The printed figures of a calendar date sit on a drum that turns behind a window.

- The drum is 25.3 mm across. At one end it has a ledge 0.35 mm high; from there to the other rim is 10.1 mm.
- The window shows the zone from 0.35 to 9.75 mm from the ledge.
- The drum turns in a bore of 27 mm and mustn't rub.
- Ten or twelve figures, 5 mm high, are spaced evenly round the drum. No joint may run through one.
- The wording may change between batches and languages without new tooling for the drum.
- Indoors, behind an open window, for ten years; fingers don't reach it.
- Two per calendar, 6,000 a year.

Printing a flat strip and wrapping it is simpler than printing on a drum, and new wording changes only the print. Card will do, as no finger rubs it. It is cut on a steel-rule die and glued on.

At 0.3 mm thick, plus 0.05 mm of glue, the card ends flush with the 0.35 mm ledge. Its outside is then 26 mm, which leaves 0.5 mm to the bore all round.

The strip is 9.9 mm wide. Laid against the ledge, it covers the window's zone to 9.75 mm and stops 0.2 mm short of the rim, so a small error in cutting doesn't overhang.

It wraps 357° of the drum. The remaining 3° is a seam of about 0.7 mm, which keeps the ends from overlapping. Twelve figures 5 mm high leave 1.8 mm between them, so the seam fits in a gap.

The part in CadQuery (millimetres):

```python
"""Digit strip."""

import cadquery as cq

TUBE_D = 30
TUBE_WALL = 1.5
TUBE_BORE = TUBE_D - 2 * TUBE_WALL
DIGIT_DRUM_D, DIGIT_DRUM_L = TUBE_BORE - 1.7, 10.7
LEDGE_W, STRIP_MARGIN = 0.6, 0.2  # the card is laid against a ledge, and ends short of the rim
STRIP_T, STRIP_GLUE, STRIP_WRAP = 0.3, 0.05, 357  # the seam lies between two legends
drum_d = DIGIT_DRUM_D
drum_l = DIGIT_DRUM_L

card = (
    cq.Workplane("XZ")
    .moveTo(drum_d / 2 + STRIP_GLUE, 0)
    .rect(STRIP_T, drum_l - LEDGE_W - STRIP_MARGIN, centered=False)
    .revolve(STRIP_WRAP, (0, 0, 0), (0, 1, 0))
)

result = card
```
